We need a left-handed propeller for an underwater thruster; 40 a year, and no money for moulds. It works in sea water down to 1,000 m.

Take z along the shaft, with zero at the propeller's plane and the motor toward +z. The shaft is 15.95 mm across, with an M12 thread from z = −26 to −43. A 5 mm cross pin, 36 mm long, sits at z = 17 and drives the propeller. The motor's tail starts at z = 24 and is 48 mm across there. The surrounding duct has a bore of 232 mm.

The motor gives 5.5 N m at 1,500 rpm and 11 N m at peak. We hope for about 35 kgf of static thrust toward +z.

Forty a year and twisted blades point to laser-sintered PA12, which needs no mould and does not corrode.

The diameter is 226 mm, leaving 3 mm to the duct all round. Three Kaplan blades widen toward the tip, because the duct lets the tips carry load. Their pitch is 135 mm. The sections thin from 10 mm inside the hub to about 3.5 mm at the tip, as the bending moment falls.

The hub is 48 mm across, to run on into the motor's tail with a 2 mm gap, and tapers to 36 mm at the nut end. Its bore is 16.2 mm, an easy slide on the shaft.

A 5.2 mm slot, open toward the motor, drops over the cross pin. At the 11 N m peak each pin end presses with about 420 N. The pin is round and the slot's wall flat, so they meet along 10 mm on a strip only some 0.5 mm wide, at about 80 MPa. PA12 yields at some 48 MPa, but the plastic round so narrow a strip supports it, and it starts to yield only at about 1.4 times that, or 67 MPa. The rated 5.5 N m, at some 57 MPa, stays below this; the peak goes over it and leaves a dent of a few hundredths of a millimetre at most, which adds little to the slot's 0.2 mm of play. A nut on the M12 thread holds the hub against the pin.

The model, in CadQuery:

```python
"""Left propeller."""

import math
import cadquery as cq

PROP_D, PROP_HUB, PROP_PITCH, PROP_BLADES, PROP_BACK, PROP_FRONT, DRIVE_PIN_Z = 226, 48, 135, 3, -24, 22, 17


def blade_section(radius, chord, thickness):
    """A lens-shaped section, set at the pitch angle of its radius."""
    angle = math.atan2(PROP_PITCH, 2 * math.pi * radius)
    plane = cq.Plane(origin=(radius, 0, 0), xDir=(0, math.cos(angle), math.sin(angle)), normal=(1, 0, 0))
    return (
        cq.Workplane(plane)
        .moveTo(-chord / 2, 0.8)
        .threePointArc((0, thickness / 2), (chord / 2, 0.8))
        .lineTo(chord / 2, -0.8)
        .threePointArc((0, -thickness / 2), (-chord / 2, -0.8))
        .close()
        .val()
    )


def make_right_propeller():
    """Three wide-tipped Kaplan blades."""
    sections = [blade_section(*row) for row in ((14, 32, 10), (48, 66, 8), (82, 98, 5.5), (PROP_D / 2 + 2, 126, 3.5))]
    blade = cq.Workplane(obj=cq.Solid.makeLoft(sections)).intersect(cq.Workplane("XY").circle(PROP_D / 2).extrude(40, both=True))

    part = (
        cq.Workplane("XZ")
        .polyline([(0, PROP_BACK), (18, PROP_BACK), (PROP_HUB / 2, PROP_BACK + 8), (PROP_HUB / 2, PROP_FRONT), (0, PROP_FRONT)])
        .close()
        .revolve(360, (0, 0, 0), (0, 1, 0))
    )
    for k in range(PROP_BLADES):
        part = part.union(blade.rotate((0, 0, 0), (0, 0, 1), k * 360 / PROP_BLADES))

    bore = cq.Workplane("XY", origin=(0, 0, PROP_BACK)).circle(16.2 / 2).extrude(PROP_FRONT - PROP_BACK)
    slot = cq.Workplane("XY", origin=(0, 0, DRIVE_PIN_Z - 2.5)).rect(37, 5.2).extrude(PROP_FRONT - DRIVE_PIN_Z + 2.5)  # takes the drive pin
    return part.cut(bore).cut(slot)


def make_left_propeller():
    return make_right_propeller().mirror("XZ")


result = make_left_propeller()
```
